Each main pivot of a drilling rig's arm has a pin held in two outer cheek plates. Design the ring that carries the pin in a cheek.

- Cheek: 25.4 mm plate. Its hole will be cut 0.2 mm larger than your ring; keep within 160 mm diameter.
- Pin: 79.8 mm diameter, ending 33.7 mm from the cheek's inner face.
- Cap: a 140 mm disc, 12.7 mm thick, bolted to the pin's end. A hardened dowel, 12 mm by 30 mm, passes through it 55 mm from the pin's axis and must stop pin and cap from turning.
- Load: 360 kN across the pin per ring, with the largest cylinder stalled. Friction puts about 26 kN on the dowel.
- Outdoors, in mud.

We need 360 a year.

The ring spreads the pin's load into the cheek and anchors the dowel. I turn it from S355 bar, which welds well to the cheek.

The bore is 80 mm. The length is 33.4 mm: flush with the cheek inside, 8 mm proud outside. That leaves room for a fillet weld under the cap, and 0.3 mm before the cap, so the cap clamps on the pin. Less the 1 mm chamfers, the bore bears on 31.4 mm: 360,000 / (80 × 31.4) = 143 MPa.

An outside diameter of 140 mm matches the cap and gives a 30 mm wall. The dowel sits in the middle of it, with 9 mm of steel on each side. Its hole is 11.98 mm for a press fit and 18 mm deep, blind. About 17 mm of dowel enters: 26,000 / (12 × 17) = 127 MPa on the seat.

The part in CadQuery (millimetres):

```python
"""Pivot ring."""

import cadquery as cq

T25 = 25.4
SMALL_SEAT = 11.98
PIVOT_PIN = 80
PIVOT_BOSS = 140
BOSS_PROUD = 8
PIVOT_LOCK = (PIVOT_PIN + PIVOT_BOSS) / 4


def sleeve(outside, bore, length, lead=1):
    return (
        cq.Workplane("XY")
        .circle(outside / 2)
        .circle(bore / 2)
        .extrude(length)
        .faces("<Z or >Z")
        .edges()
        .chamfer(lead)
    )


d = PIVOT_BOSS
pin = PIVOT_PIN
length = T25 + BOSS_PROUD
lock = PIVOT_LOCK

result = (
    sleeve(d, pin, length)
    .faces(">Z")
    .workplane(origin=(0, 0, length))
    .pushPoints([(0, lock)])
    .hole(SMALL_SEAT, 18)
)
```
